Please design the lower half of a closed gearbox that turns at up to 240 rpm and carries four grinding spindles. Heights are from its lowest face, radii from its axis.

- Five ball bearings, 72 × 17 mm, enter from below, lower faces at 10 mm: one central, four at radius 225, at 45, 135, 225 and 315°. Covers 108 mm across close them, with M6 screws on 45 mm radius: eight central, four elsewhere.
- Four 32 mm idler pins are pressed in from above, their collars seated at 27 mm: radius 145.5 at 88.5° and 268.5°, radius 166.6 at 18.4° and 198.4°.
- Gear teeth start at 35 mm and sweep to radius 282. On the bearings' axes, gear hubs 47 mm across reach down to 27 mm.
- The 650 mm lid sits at 87 mm: sixteen M8 on radius 306 from 11.25°, 8 mm dowels at 0° and 180°, a 2.5 mm sealing cord.

One spindle may push up with 2.6 kN. It holds 8.5 litres of oil and must drain with the machine tipped. Stay within radius 340. We need 200 a year.

The case must hold nine axes in line, keep its oil and stay light. At 200 a year I sand cast it in A356 and machine pads, seats, rim, groove and holes.

- The wall is 9 mm at the rim and the floor 8 mm. Pads stand 2 mm below the floor, so the cutter never touches the rest of the underside.
- Each bearing seat is bored to 71.97 mm for a firm press in aluminium. A 5 mm thick shoulder with a 64 mm bore stops the ring: 2,600 N on 854 mm² is 3 MPa.
- Ribs 14 mm high tie the outer bearing bosses to the central one.
- The idler pins go into blind bores 20 mm deep. The 5 mm of floor left under them needs no seal.
- Lobes for the lid screws lie inside the wall, which leaves the outside round. The 3 × 2 mm cord groove passes inboard of every screw.
- The drain sits far out, at radius 294. Its lip stands 3 mm above the floor, so a level case keeps about 0.7 litres; tipped, with the drain lowest, almost all of it runs out.
- Walls have 1.1 degrees of draft outside and 1.5 inside.

CAD program (build123d, mm):

```python
"""Gear case."""

from math import acos, atan2, cos, degrees, hypot, radians, sin, tan
from build123d import *

UP = (0, 0, 1)
DOWN = (0, 0, -1)
RIGHT = (1, 0, 0)
BACK = (0, 1, 0)
PITCH = {3: 0.5, 4: 0.7, 5: 0.8, 6: 1, 8: 1.25, 10: 1.5, 12: 1.75, 16: 2, 20: 2.5}


def polar(r, angle, *z):
    return (r * cos(radians(angle)), r * sin(radians(angle)), *z)


def circle_of(r, count, start=0):
    return [polar(r, start + 360 * k / count) for k in range(count)]


def apex(a, b, from_a, from_b):
    """The point at those distances from a and b, on the left of the way from a to b."""
    span = hypot(b[0] - a[0], b[1] - a[1])
    x, y = polar(from_a, degrees(atan2(b[1] - a[1], b[0] - a[0]) + acos((from_a**2 + span**2 - from_b**2) / (2 * from_a * span))))
    return (a[0] + x, a[1] + y)


ORBIT_R = 225
CASE_Z = 76
GEAR_Z = 103
LID_Z = 163
MODULE = 3
MAIN_TEETH = 24
PLATE_TEETH = 36
LARGE_TEETH = 73
IDLER_TEETH = 47
SPINDLE_ANGLES = (45, 135, 225, 315)  # the second and fourth spindles are longer than the others
SPINDLES = [polar(ORBIT_R, a) for a in SPINDLE_ANGLES]
MAIN_REACH, PLATE_REACH, IDLER_REACH, SMALL_REACH = (MODULE * (a + b) / 2 for a, b in ((LARGE_TEETH, MAIN_TEETH), (LARGE_TEETH, PLATE_TEETH), (LARGE_TEETH, IDLER_TEETH), (IDLER_TEETH, MAIN_TEETH)))
INNER_IDLERS = [apex(p, (0, 0), PLATE_REACH, MAIN_REACH) for p in SPINDLES[1::2]]  # the large ones, from the main gear to a long spindle
OUTER_IDLERS = [apex(a, b, SMALL_REACH, IDLER_REACH) for a, b in zip(SPINDLES[::2], INNER_IDLERS)]  # from a large idler to a short spindle
IDLERS = INNER_IDLERS + OUTER_IDLERS
IDLER_SINK = 20
IDLER_FOOT_D = 32
IDLER_BOSS_R = 26
B6207 = (35, 72, 17, 47.2)


def tight_housing(bearing):
    return bearing[1] - 0.03  # P7, for a bearing with C3 play in aluminium


CASE_R, CASE_WALL, CASE_FLOOR, PAD, CAST_DRAFT = 325, 9, 8, 2, 2
CASE_H = LID_Z - CASE_Z
CORD_GROOVE = (3, 2)
BOLT_R = 306
BOLT_BOSS_R = 14
LID_BOLTS, LID_DOWELS = circle_of(BOLT_R, 16, 11.25), circle_of(BOLT_R, 2)
DOWEL_D = 8
DOWEL_PRESS = 0.03
CAP_HOLES = circle_of(45, 8)
SEAL_HOLES = circle_of(45, 4)
DRAIN = polar(294, 157.5)
PLUG_D = 16


def wire_through(corners, closed=True):
    """Lines through (point, size) corners, rounded where size is positive and chamfered where it is negative."""
    runs = []
    for k, (p, size) in enumerate(corners):
        if not size:
            runs.append([p])
            continue
        a, b = (corners[k - 1][0] - p).normalized(), (corners[(k + 1) % len(corners)][0] - p).normalized()
        half = radians(a.get_angle(b)) / 2
        back = size / tan(half) if size > 0 else -size
        middle = [p + (a + b).normalized() * (size / sin(half) - size)] if size > 0 else []
        runs.append([p + a * back, *middle, p + b * back])
    edges = []
    for k, run in enumerate(runs):
        if len(run) > 1:
            edges.append(Edge.make_three_point_arc(*run) if len(run) == 3 else Edge.make_line(*run))
        following = runs[(k + 1) % len(runs)][0]
        if (closed or k + 1 < len(runs)) and (following - run[-1]).length > 1e-6:
            edges.append(Edge.make_line(run[-1], following))
    return Wire(edges)


def outline(corners, plane=Plane.XY):
    """A face on that plane, looking along its normal."""
    face = Face(wire_through([(plane.from_local_coords((c[0], c[1])), c[2] if len(c) > 2 else 0) for c in corners]))
    return face if face.normal_at().dot(plane.z_dir) > 0 else -face


def on(z, points):
    return [(x, y, z) for x, y in points]


def turned(corners):
    return Solid.revolve(outline(corners, Plane.XZ), 360, Axis.Z)


def rod(start, way, d, length):
    return Solid.make_cylinder(d / 2, length, Plane(start, z_dir=way))


def place(point, way=UP, x=None):
    return Location(Plane(point, x_dir=x or (BACK if abs(Vector(way).X) > 0.9 else Vector(BACK).cross(Vector(way)) if abs(Vector(way).Y) < 0.9 else RIGHT), z_dir=way))


def drill(points, d, depth, way=DOWN):
    add([rod(p, way, d, depth) for p in points], mode=Mode.SUBTRACT)


def drill_blind(points, d, depth, way=DOWN):
    hole = turned([(0, 0), (d / 2, 0), (d / 2, depth), (0, depth + 0.3 * d)])
    add([place(p, way) * hole for p in points], mode=Mode.SUBTRACT)


def tap_blind(points, d, depth, way=DOWN):
    """A thread of that depth; the tapping drill goes three pitches further."""
    drill_blind(points, d - PITCH[d], depth + 3 * PITCH[d], way)
    drill(points, d, depth, way)


IDLER_BOSS_BORE = IDLER_FOOT_D - 0.05
LEAN_IN = tan(radians(CAST_DRAFT))


def boss(at, r, z0, z1, stock=None, foot=4):
    """A drafted boss of radius r at z1, which blends into the face at z0. Its top is rounded, unless it has stock to be faced."""
    root, top = r + (z1 - z0) * LEAN_IN, (r, z1, 1.5) if stock is None else (r - stock * LEAN_IN, z1 + stock)
    return Pos(*at) * turned([(0, z0 - 1), (root + foot + 0.5, z0 - 1), (root + foot + 0.5, z0), (root, z0, foot), top, (0, top[1])])


def pad(at, r, z0, z1):
    """A low pad with sloping sides, of radius r at z1."""
    return Pos(*at) * turned([(0, z0), (r + abs(z1 - z0), z0), (r, z1), (0, z1)])


def rib(angle, r0, r1, z, height):
    section = [(-8, z - 1), (8, z - 1), (8, z), (4, z, 3.5), (3, z + height, 2), (-3, z + height, 2), (-4, z, 3.5), (-8, z)]
    return Rot(0, 0, angle) * Solid.extrude(outline(section, Plane.YZ.offset(r0)), (r1 - r0, 0, 0))


def stepped_bore(at, steps):
    """A hole through (radius, z) steps."""
    return Pos(*at) * turned([(0, steps[0][1]), *steps, (0, steps[-1][1])])


def runner(x0, x1, parting):
    """Lies on the parting; a casting keeps a short pad of it."""
    return Solid.extrude(outline([(-20, parting), (20, parting), (18, parting + 10, 3), (-18, parting + 10, 3)], Plane.YZ.offset(x0)), (x1 - x0, 0, 0))


def case_room(by=0):
    """The inside of the case at its rim, or what lies that far into the wall: round, with a lobe of wall for each screw and dowel."""
    with BuildSketch() as room:
        Circle(CASE_R - CASE_WALL + by)
        with Locations([Location((x, y), degrees(atan2(y, x))) * Pos(15, 0) for x, y in LID_BOLTS + LID_DOWELS]):
            SlotCenterToCenter(30, 2 * (BOLT_BOSS_R - by), mode=Mode.SUBTRACT)
        fillet([v for v in room.vertices() if hypot(v.X, v.Y) > CASE_R - CASE_WALL + by - 0.1], LOBE_BLEND + by)
    return room.face()


CORD_LINE, LOBE_BLEND = CASE_WALL / 2, 7  # the cord runs along the middle of the wall, and inside every screw
BEARING_TOP = GEAR_Z - CASE_Z
BOSS_R = 54
SHOULDER_BORE = 64
DRAIN_TOP = PAD + CASE_FLOOR + 3
BOSS_TOP, LOW_SEATS, RETAINER_THREAD, LID_THREAD = BEARING_TOP + 5, [*SPINDLES, (0, 0)], 16, 22
RETAINER_HOLES = [(x + dx, y + dy) for x, y in SPINDLES for dx, dy in SEAL_HOLES] + CAP_HOLES
CASE_PARTING, GATE_X = 6, CASE_R + 4


def case_casting(stock=0):
    top, floor = CASE_H + stock, PAD + CASE_FLOOR
    with BuildPart() as room:
        extrude(Pos(0, 0, CASE_H) * case_room(), -(CASE_H - floor), taper=CAST_DRAFT - 0.5)
        fillet(room.edges().group_by(Axis.Z)[0], 4)
        if stock:
            extrude(Pos(0, 0, CASE_H) * case_room(), stock + 1)
    with BuildPart() as part:
        lean = tan(radians(1.1))
        foot = CASE_R + (CASE_H - CASE_PARTING) * lean
        add(turned([(0, PAD), (foot - 0.5, PAD, 3), (foot, CASE_PARTING), (CASE_R - stock * lean, top), (0, top)]))
        add(runner(CASE_R - 4, GATE_X, CASE_PARTING))
        add(room.part, mode=Mode.SUBTRACT)
        add([boss(p, BOSS_R, floor, BOSS_TOP) for p in LOW_SEATS] + [boss(p, IDLER_BOSS_R, floor, BEARING_TOP, stock) for p in IDLERS] + [pad(DRAIN, 13, floor - 1, DRAIN_TOP)])
        add([rib(a, BOSS_R - 4, ORBIT_R - BOSS_R + 4, floor, 14) for a in SPINDLE_ANGLES])
        add([rib(degrees(atan2(y, x)), BOSS_R - 4, hypot(x, y) - IDLER_BOSS_R + 4, floor, 14) for x, y in INNER_IDLERS])
        add([pad(p, r - stock, PAD, -stock) for p, r in [*((p, BOSS_R + 3) for p in LOW_SEATS), (DRAIN, 17)]])
    return part.part


with BuildPart() as part:
    add(case_casting())
    seat_r = tight_housing(B6207) / 2
    add([stepped_bore(p, [(seat_r + 1, 0), (seat_r, 1), (seat_r, BEARING_TOP), (SHOULDER_BORE / 2, BEARING_TOP), (SHOULDER_BORE / 2, BOSS_TOP)]) for p in LOW_SEATS], mode=Mode.SUBTRACT)
    add([stepped_bore(p, [(IDLER_BOSS_BORE / 2, BEARING_TOP - IDLER_SINK), (IDLER_BOSS_BORE / 2, BEARING_TOP - 0.5), (IDLER_BOSS_BORE / 2 + 0.5, BEARING_TOP)]) for p in IDLERS], mode=Mode.SUBTRACT)
    drill([(*DRAIN, 0)], PLUG_D, DRAIN_TOP, UP)
    tap_blind(on(0, RETAINER_HOLES), 6, RETAINER_THREAD, UP)
    tap_blind(on(CASE_H, LID_BOLTS), 8, LID_THREAD)
    drill_blind(on(CASE_H, LID_DOWELS), DOWEL_D - DOWEL_PRESS, 12)
    with BuildSketch(Plane.XY.offset(CASE_H)):
        add(case_room(CORD_LINE + CORD_GROOVE[0] / 2))
        add(case_room(CORD_LINE - CORD_GROOVE[0] / 2), mode=Mode.SUBTRACT)
    extrude(amount=-CORD_GROOVE[1], mode=Mode.SUBTRACT)

result = part.part
```
